This is the low-voltage winding of one phase in a 400 kVA oil-filled transformer: 29 turns, 231 V, 577 A. At a short circuit it carries 12.8 kA for 0.5 s. All six windings and their leads together may lose 5500 W at 75 °C. Purchase price counts; size is less tight.

Interfaces, from the coil's axis and the foot of the core tube:
- The winding sits on that paper tube, 186 outside and 500 high.
- Slotted rings, 10 high, press on both its ends.
- Two upright aluminium bars, 50.8 x 7.94, take its ends out at the top on one side. They occupy 93.8 to 101.7 and 127.5 to 135.4 from the axis. Pressboard 0.5 thick covers their edges and the face toward the turns.
- Outside stands a paper barrier. Its inside is an oval of radius 127, stretched by 16 toward the bars. Keep 4 mm free there for oil.

Oil rises past the coil by convection. Yearly quantity: 1200.

High current and few turns suit foil: one turn a layer, nearly as wide as the coil is high. The current can spread itself over that height, which keeps axial fault forces low. Aluminium costs less than copper, and there is room for it.

The foil is 460 x 0.8, or 368 mm², so it carries 1.6 A/mm². With 29 turns of about 0.70 m it has 1.9 mΩ hot and loses 577² x 0.0019 = 630 W. A short circuit at 35 A/mm² warms it by about 9 K in 0.5 s.

Paper of 0.08 separates the turns. They take 29 x 0.88 = 25.5 mm of the 30 mm build, which leaves room for a 4 mm oil duct halfway through. The duct has seven arcs of 36 degrees and is left out on the bars' side.

The paper is 480 high and stands 10 past the foil at each end. Edge strips fill these margins, so the rings press on them and not on the foil.

The winding is round inside. The bars draw it out to an oval by 16 mm.

The part in CadQuery (millimetres):

```python
"""LV coil. 29 turns of aluminium foil 460 x 0.8, with an oil duct and room for the two bars and their pads.

The paper is 480 wide: it stands 10 past the foil at each end, and edge strips as thick as the foil are wound in there to carry the end rings.

z = 0 is the paper's lower edge, 10 above the foot of the core tube."""

from math import cos, radians, sin
import cadquery as cq

LV_TURNS = 29
FOIL_T = 0.8
PAPER_T = 0.08
COIL_H, END_RING_H = 500, 10
WOUND_H = COIL_H - 2 * END_RING_H
LV_IN = 93
LV_OUT = 123
STRETCH = 16  # the LV bars and their pads lie under and over the foil, and draw all that is wound on them out to an oval toward +x
STICKS = 8
DUCT = 4
DUCT_ARC = 36
LV_DUCT_R = (LV_IN + LV_OUT) / 2
LV_SLOTS = range(1, STICKS)
BAR_T = 7.94
COIL_BAR_W = 50.8
BAR_EDGE_R = 3
BAR_PAD_T = 0.5
START_X = LV_IN + FOIL_T
FINISH_X = START_X + BAR_T + 2 * BAR_PAD_T + (LV_TURNS - 1) * (FOIL_T + PAPER_T) + PAPER_T


def polar(radius, angle):
    return radius * cos(radians(angle)), radius * sin(radians(angle))


def oval_centre(angle):
    """The x about which an oval is curved at that angle; on its flats, their middle."""
    side = round(cos(radians(angle)), 6)
    return STRETCH if side > 0 else 0 if side < 0 else STRETCH / 2


def duct(radius, middle):
    inner, outer = radius - DUCT / 2, radius + DUCT / 2
    a, b = middle - DUCT_ARC / 2, middle + DUCT_ARC / 2
    return (
        cq.Workplane("XY", origin=(oval_centre(middle), 0, 0))
        .moveTo(*polar(inner, a))
        .threePointArc(polar(inner, middle), polar(inner, b))
        .lineTo(*polar(outer, b))
        .threePointArc(polar(outer, middle), polar(outer, a))
        .close()
        .extrude(WOUND_H)
    )


bars = (
    cq.Workplane("XY")
    .pushPoints([(START_X, 0), (FINISH_X - BAR_PAD_T, 0)])
    .box(BAR_T + BAR_PAD_T, COIL_BAR_W + 2 * BAR_PAD_T, WOUND_H, centered=(False, True, False))
    .edges("|Z")
    .fillet(BAR_EDGE_R + BAR_PAD_T)
)

result = (
    cq.Workplane("XY")
    .moveTo(STRETCH / 2, 0)
    .slot2D(STRETCH + 2 * LV_OUT, 2 * LV_OUT)
    .moveTo(0, 0)
    .circle(LV_IN)
    .extrude(WOUND_H)
    .cut(bars)
)
for k in LV_SLOTS:
    result = result.cut(duct(LV_DUCT_R, 360 / STICKS * k))
```
